Job: carry a camera gimbal's pitch axis round its roll axis. Datum: the roll axis, and the roll motor's can, whose front face is at 20 mm.

- The roll shaft is 5 mm in diameter. It has a flat at 22.85 mm for an M2.5 set screw, and a circlip's groove starting at 25.1 mm.
- The lever must bear on the front bearing's inner ring (6.9 mm outside) at 19 mm, through a 9 mm opening in the can.
- A bracket plate 3 mm thick and 12 mm wide bolts to its outer end, 40 mm from the axis, with two M2 x 8 screws 3 mm either side of the middle.
- Two stop pins, 2.5 mm thick, stand straight above and below the axis at 11.5 mm radius, and reach to 23 mm. With the lever level as its middle position, they must allow 45° each way and stop it before 55°.
- Up to 0.2 kg hangs on it, centred near the roll axis at 60 mm, so it twists the lever; drops reach 6.5 g.
- 100 a year.

The stop pins set the width. A bar 12 mm wide meets a pin when its centreline is still 39° away from it, so it swings 51° each way, inside the 45° to 55° asked.

I mill it from 6061-T6, 4.5 mm thick, from 20.6 to 25.1 mm. That leaves 0.6 mm to the can and puts the front face at the circlip's groove. A boss 6.8 mm across and 1.6 mm high reaches through the can's opening to the bearing's inner ring, without touching the outer one. Bearing, lever and circlip then stack without a spacer.

The bore is 5.02 mm. The set screw comes in through the rounded end, where a key can reach it, and bears on the shaft's flat. The outer end has two M2 threads, 6 mm deep, for the bracket.

Stress is low, around 15 MPa in a drop, so the section follows from fits and stops, not strength.

The part in CadQuery (millimetres):

```python
"""Roll lever. The roll axis is z, and z = 0 is the lever's back, at 20.6 mm in the brief; the outer end points to -x."""

import cadquery as cq

PITCH = {1.6: 0.35, 2: 0.4, 2.5: 0.45, 3: 0.5, 4: 0.7}  # ISO metric coarse threads
LEAD_IN = 0.3
PITCH_X = -40
CAN_L = 20
CAN_ROOM = 14
GIMBAL_BEARING = (5, 11, 5)  # 685: bore, outside, width
SHAFT_SHOULDER_D = 6.8
LINK_GAP, LINK_T, LINK_W, LINK_SCREW, LINK_THREAD, LINK_BORE = 0.6, 4.5, 12, 3, 6, 5.02
LINK_BOSS_H = CAN_L + LINK_GAP - CAN_ROOM - GIMBAL_BEARING[2]  # reaches through the can's lip to the bearing's inner ring


def tapped(holes, m, depth):
    """A blind metric thread down from each current point, drilled three pitches deeper."""
    return holes.cboreHole(m - PITCH[m], m, depth, depth + 3 * PITCH[m])


length = -PITCH_X

link = (
    cq.Workplane("XY")
    .moveTo(0, -LINK_W / 2)
    .threePointArc((LINK_W / 2, 0), (0, LINK_W / 2))
    .lineTo(-length, LINK_W / 2)
    .lineTo(-length, -LINK_W / 2)
    .close()
    .extrude(LINK_T)
)
link = link.union(cq.Workplane("XY").circle(SHAFT_SHOULDER_D / 2).extrude(-LINK_BOSS_H))
link = link.faces("<Z").workplane(origin=(0, 0, -LINK_BOSS_H)).hole(LINK_BORE)
link = link.faces("<Z").edges(cq.selectors.RadiusNthSelector(0)).chamfer(LEAD_IN)
link = (
    link.copyWorkplane(cq.Workplane("YZ", origin=(LINK_W / 2, 0, LINK_T / 2)))
    .hole(2.5, LINK_W / 2)  # set screw on the shaft's flat
)
link = tapped(
    link.faces("<X")
    .workplane(origin=(-length, 0, LINK_T / 2))
    .pushPoints([(-LINK_SCREW, 0), (LINK_SCREW, 0)]),
    2,
    LINK_THREAD,
)

result = link
```
